Tools and hands bolt to a robot arm through this part, whose outer face must follow ISO 9409-1-50-4-M6 and lie 20 mm above the last joint's seam. Below it is the joint's turning ring, 59.88 mm across, with its top 8 mm above the seam and six M3 threads, 5.4 mm deep, on a 53.5 mm circle at 22.5°, 67.5°, 135°, 202.5°, 247.5° and 315°. The fixed housing round the ring is 76 mm across and ends 0.5 mm below the seam; its screw heads and bearing gap should be covered. Two leads, 3 and 1.6 mm thick, pass through the centre. The joint gives 38 Nm at peak, and the tool weighs up to 7 kg. Make 20 a year.

Nearly everything here is round about one axis, so I turn it from 7075-T6, then drill, tap and ream. The standard sets the face: 63 mm outside, a 31.5 mm centring bore, four M6 on a 50 mm circle and a 6 mm dowel hole.

Underneath, a 60 mm recess centres the flange on the joint's ring and leaves 12 mm of metal, which the M6 threads pass right through. The six M3 heads sink into counterbores so that the tool face stays flat. With 5.5 mm under each head, an M3 x 10 engages 4.5 mm. Their angles miss the M6 threads, and I put the dowel at 45°, midway between two of them.

A skirt of 78 mm covers the housing and its screws, with 1 mm of running gap, then tapers to the standard diameter. The 28 mm bore passes the leads.

The model, in build123d:

```python
"""Tool flange."""

import math
from dataclasses import dataclass
from typing import NamedTuple
from build123d import *

LEAD_IN = 0.5
PITCH = {1.6: 0.35, 2: 0.4, 2.5: 0.45, 3: 0.5, 4: 0.7, 5: 0.8, 6: 1, 8: 1.25, 10: 1.5, 12: 1, 20: 1.5}  # the last two are fine threads
CLEAR = {1.6: 1.8, 2: 2.2, 2.5: 2.7, 3: 3.2, 4: 4.3, 5: 5.5, 6: 6.6, 8: 9, 10: 11}
FLANGE_REACH = 78
SEAM_GAP = 0.5
NOSE_SEAM = 58
FLANGE_D, FLANGE_CIRCLE, FLANGE_PILOT, FLANGE_SKIRT = 63, 50, 31.5, 78  # ISO 9409-1-50-4-M6
SHIELD_SPIGOT = 5
SHIELD_RIM = 1.2
ENCODER_LONG = 4.5
CARRIER_LONG = 3.5
CARRIER_FLOOR = 1.2
CARRIER_PLAY = 0.4
FOOT_GAP = 0.5


@dataclass(frozen=True)
class Cartridge:
    """One size of joint. The seam is z = 0, the output lies above it and the motor below."""
    family: str  # names the pieces that sizes share
    name: str
    spigot: float  # diameters: the fit in the link, the body behind it, the output
    body: float
    output: float
    output_top: float
    bearing: tuple  # cross-roller: bore, outside, width
    lip: float
    pilot: float
    flange: float
    body_screws: tuple  # thread, circle, count
    hub_bore: float
    clamp_thick: float
    clamp_screws: tuple
    gear_d: float
    cup_d: float
    boss_d: float
    spline: tuple  # z of the circular spline's faces
    spline_screws: tuple
    sensor_d: float
    sensor: tuple  # z of the torque sensor's faces
    windows: tuple  # inner radius, outer radius, spoke width, corner
    rim_screws: tuple
    hub_screws: tuple
    web: float
    wall: float
    stator: tuple  # outside, bore, length
    rotor_bore: float
    brake: tuple  # outside, length
    stack_screws: tuple
    board_d: float
    notches: tuple  # angles between which the skirt of the joint's board carrier is open

    bearing_z = property(lambda s: -s.lip - s.bearing[2])
    split_z = property(lambda s: s.bearing_z - s.pilot)
    flange_z = property(lambda s: s.split_z - s.flange)
    web_z = property(lambda s: s.spline[0] - s.web)
    step_z = property(lambda s: s.web_z - s.wall + 1)
    stator_z = property(lambda s: s.web_z - 0.5 - s.stator[2])
    end_z = property(lambda s: s.stator_z - 0.3 - SHIELD_SPIGOT)
    shield_z = property(lambda s: s.end_z - SHIELD_RIM)
    brake_z = property(lambda s: s.shield_z - s.brake[1])
    encoder_z = property(lambda s: s.brake_z - ENCODER_LONG)
    board_z = property(lambda s: s.encoder_z - CARRIER_LONG)
    lead_r = property(lambda s: s.brake[0] / 2 + 1.8)
    floor_z = property(lambda s: s.encoder_z - CARRIER_FLOOR)
    foot_z = property(lambda s: s.shield_z - FOOT_GAP)
    skirt = property(lambda s: ((s.brake[0] + CARRIER_PLAY) / 2, s.board_d / 2 - 1))  # inner and outer radius
    post_d = property(lambda s: 2 * s.stack_screws[0] + 0.6)


WRIST = Cartridge("Wrist", "Wrist", spigot=76, body=76, output=60, output_top=8, bearing=(50, 61, 5), lip=2.5, pilot=1.5, flange=3, body_screws=(2, 70.5, 3),
                  hub_bore=36, clamp_thick=2, clamp_screws=(2.5, 43, 4), gear_d=60, cup_d=43, boss_d=29, spline=(-16.5, -12), spline_screws=(2, 54, 12),
                  sensor_d=47, sensor=(1, 5), windows=(14, 18.5, 5, 1.8), rim_screws=(2.5, 42, 8), hub_screws=(3, 22, 10), web=6, wall=2,
                  stator=(50, 31, 13), rotor_bore=22, brake=(40, 7), stack_screws=(2, 35, 3), board_d=54, notches=((48, 128), (168, 200), (272, 312)))
WRIST_OUTPUT_D = 53.5
WRIST_OUTPUT_ANGLES = (22.5, 67.5, 135, 202.5, 247.5, 315)  # clear of the tool flange's threads and dowel


class Holes(NamedTuple):
    """Holes of one kind. Each place lies on the work with its z pointing out."""
    at: list
    d: float
    depth: float
    tap: float = 0  # depth of the thread
    sink: float = 0  # diameter of the countersink
    spot: tuple = ()  # diameter and height of the counterbore above the place
    ream: bool = False


def tapped(at, d, depth):
    return Holes(at, d, depth + 2 * PITCH[d], tap=depth)


def circle_of(screws, z, start=0, down=False):
    """Places on a bolt circle, looking up or down."""
    _, circle, count = screws
    return [Rot(0, 0, start + 360 * k / count) * Pos(circle / 2, 0, z) * Rot(180 * down, 0, 0) for k in range(count)]


def drill(*kinds):
    """Cuts the holes into the part that is being built."""
    for h in kinds:
        r, core = h.d / 2, (h.d - PITCH[h.d]) / 2 if h.tap else h.d / 2
        mouth = max(h.sink / 2, r)
        top = [(0, h.spot[1]), (h.spot[0] / 2, h.spot[1]), (h.spot[0] / 2, 0)] if h.spot else [(0, 0.3), (mouth, 0.3)]
        wall = [(mouth, 0), (r, r - mouth)] if h.sink else [(r, 0)]
        wall += [(r, -h.tap), (core, -h.tap)] if h.tap else []
        tool = Solid.revolve(Face(Wire.make_polygon([(x, 0, z) for x, z in (*top, *wall, (core, -h.depth), (0, -h.depth - 0.6 * core))])), 360, Axis.Z)
        with Locations(*h.at):
            add(tool, mode=Mode.SUBTRACT)


def chamfered(profile):
    """The corners of a profile; a third number breaks that corner."""
    out = []
    for before, here, after in zip([profile[-1], *profile], profile, [*profile[1:], profile[0]]):
        for near in (before, after) if len(here) > 2 else (None,):
            share = here[2] / math.dist(here[:2], near[:2]) if near else 0
            out.append(tuple(a + (b - a) * share for a, b in zip(here[:2], near or here)))
    return [p for p, q in zip(out, [*out[1:], out[0]]) if math.dist(p, q) > 1e-6]


def turn(profile, mode=Mode.ADD):
    """Revolves a profile of (radius, z) about z."""
    with BuildSketch(Plane.XZ) as half:
        Polygon(*chamfered(profile), align=None)
    revolve(half.sketch, Axis.Z, mode=mode)


def turned(profile, *holes):
    with BuildPart() as part:
        turn(profile)
        drill(*holes)
    return part.part


def wrist_output_screws(z):
    return [Rot(0, 0, angle) * Pos(WRIST_OUTPUT_D / 2, 0, z) for angle in WRIST_OUTPUT_ANGLES]


FLANGE_FACE = FLANGE_REACH - NOSE_SEAM
FLANGE_BOLTS, FLANGE_DOWEL = (6, FLANGE_CIRCLE, 4), (6, FLANGE_CIRCLE, 1)
FLANGE_SCREWS = wrist_output_screws(WRIST.output_top + 5.5)


def tool_flange_profile():
    pilot, ring, bore = FLANGE_PILOT / 2, WRIST.output / 2, 14
    return [(ring, SEAM_GAP, LEAD_IN), (FLANGE_SKIRT / 2, SEAM_GAP, LEAD_IN), (FLANGE_SKIRT / 2, 9), (FLANGE_D / 2, 16), (FLANGE_D / 2, FLANGE_FACE, LEAD_IN), (pilot, FLANGE_FACE, LEAD_IN),
            (pilot, FLANGE_FACE - 6), (bore, FLANGE_FACE - 6, LEAD_IN), (bore, WRIST.output_top, LEAD_IN), (ring, WRIST.output_top)]


def tool_flange_holes():
    return [Holes(FLANGE_SCREWS, CLEAR[3], 6, spot=(5.8, 7)), tapped(circle_of(FLANGE_BOLTS, FLANGE_FACE), 6, 14), Holes(circle_of(FLANGE_DOWEL, FLANGE_FACE, 45), 6, 7, ream=True)]


result = turned(tool_flange_profile(), *tool_flange_holes())
```
